- Lid of an outdoor switch cabinet, welded on for good.
- The cabinet's shell is a U of 1.5 mm sheet, 700 mm wide, with outer corners of 3.5 mm radius at the rear. With its front frame it is 270 mm deep.
- A warning beacon stands on the lid. It has a 22 mm thread for a standard 22.5 mm hole, weighs 0.14 kg, rises 167 mm and is 42 mm across at its head.
- Its nut goes on from inside.
- A gabled roof covers the cabinet. The ridge runs from front to rear over the middle, 238 mm above the lid, and both slopes fall at 30°.
- Dust and driven rain must stay out.
- 60 a year.

The lid carries only a beacon of 0.14 kg, so it can match the shell: 1.5 mm DC01, which welds to sheet of the same thickness without burning through. It covers the shell's full plan, 700 × 270 mm, with the same 3.5 mm radius at the rear corners. The seam then runs along the outside, where it can be closed against rain.

It stays flat. The walls already hold its edges, so flanges would only add bends.

The one hole, 22.5 mm, sits on the centre line, 35 mm behind the front edge. The beacon needs 167 mm of height and the ridge offers 238. About 100 mm to either side its head would touch the slope. Outline and hole are cut by laser in one pass.

The model, in CadQuery:

```python
"""Cabinet top."""

import cadquery as cq

CABINET = 700
CABINET_D = 270
SHEET_T = 1.5
SHEET_R = 2
CONTROL_HOLE = 22.5  # IEC 60947-5-1
BEACON_AT = (0, -235)

result = (
    cq.Workplane("XY")
    .box(CABINET, CABINET_D, SHEET_T, centered=(True, True, False))
    .translate((0, -CABINET_D / 2, 0))
    .edges("|Z and >Y")
    .fillet(SHEET_R + SHEET_T)
    .cut(cq.Workplane("XY").center(*BEACON_AT).circle(CONTROL_HOLE / 2).extrude(SHEET_T))
)
```
